Four of these uprights carry a counter-top robot's neck deck above its steel base disc, with two equipment shelves between. Take the disc's top as z = 0 and the post's inner face as x = 0, with x pointing outward.

- Disc: a 4.5 mm hole at x = 10.5 for an M4 screw from below, and two 4.5 mm holes at x = 7, 18.5 mm apart, to keep the post from turning.
- Deck: underside at z = 306, with a 4.5 mm hole at x = 10.5 for an M4 screw from above.
- Shelves: their flanges lie against the inner face and hold M4 nuts on its centre line, at z = 34 and 144.

A shove on the robot's head puts 168 N of pull or push on a post, or 7.5 N sideways at its top. The room is dry inside the covers. We need 240 a year.

Both end screws need a thread in the post, and the shelves need a flat face. A bent sheet gives all three from one laser-cut blank, so I use 1.5 mm DC01, zinc plated.

A flat strip 20 mm wide would sway. Between the upper shelf and the deck it has 162 mm free and only 5.6 mm⁴, so 7.5 N moves it more than 2 mm. Flanges that make it a 20 x 9 mm channel raise this to about 370 mm⁴.

A tab 14 mm wide is bent outward at each end, with a 5.4 mm hole for a self-clinching M4 nut. The flanges stop 4.5 mm short of the ends to leave the bends free. At the foot, each flange runs on as a 4 mm wide tongue, which reaches 4 mm into the disc and stops the post turning.

The lower tab's bend is the weak section, with the nut's edge 5.8 mm from the middle of the wall: 168 x 5.8 / 5.25 = 186 MPa. DC01 may yield at as little as 140 MPa, so such a shove could leave the tab bent. That needs a load test.

The part in CadQuery (millimetres):

```python
"""Post."""

import cadquery as cq

M4_CLEAR = 4.5
CLINCH_HOLE = 5.4
TRAY_FLOOR = 6
DISC_T = 10
DISC_TOP = TRAY_FLOOR + DISC_T
DECK_Z = 322
POST_W = 20
POST_D = 9
POST_T = 1.5
POST_H = DECK_Z - DISC_TOP
TAB_L, TAB_W, TAB_HOLE, TAB_GAP = 18, 14, 10.5, 4.5
TONGUE_X = 7
TONGUE_W = 4
TONGUE_L = 4
SHELF_SCREW = 10
LOW_SHELF = (60, -70, 90)  # top face, front and rear end
TOP_SHELF = (170, -62, 36)

channel = (
    cq.Workplane("XY", origin=(0, 0, TAB_GAP))
    .box(POST_D, POST_W, POST_H - 2 * TAB_GAP, centered=(False, True, False))
    .edges("|Z and <X")
    .fillet(2 * POST_T)
    .faces(">X or >Z or <Z")
    .shell(-POST_T)
)
tabs = (
    cq.Workplane("XY")
    .box(TAB_L, TAB_W, POST_H, centered=(False, True, False))
    .edges("|Y and <X")
    .fillet(2 * POST_T)
    .faces(">X or >Y or <Y")
    .shell(-POST_T)
)
tongue = (
    cq.Workplane("XZ", origin=(0, POST_W / 2, 0))
    .center(TONGUE_X, TAB_GAP)
    .slot2D(2 * (TAB_GAP + TONGUE_L), TONGUE_W, 90)
    .extrude(POST_T)
)
clinch_holes = (
    cq.Workplane("XY")
    .center(TAB_HOLE, 0)
    .circle(CLINCH_HOLE / 2)
    .extrude(POST_H)
)
screw_holes = (
    cq.Workplane("YZ")
    .pushPoints([(0, shelf[0] - SHELF_SCREW - DISC_TOP) for shelf in (LOW_SHELF, TOP_SHELF)])
    .circle(M4_CLEAR / 2)
    .extrude(2 * POST_T, both=True)
)
post = (
    channel.union(tabs)
    .union(tongue)
    .union(tongue.mirror("XZ"))
    .cut(clinch_holes)
    .cut(screw_holes)
)

result = post
```
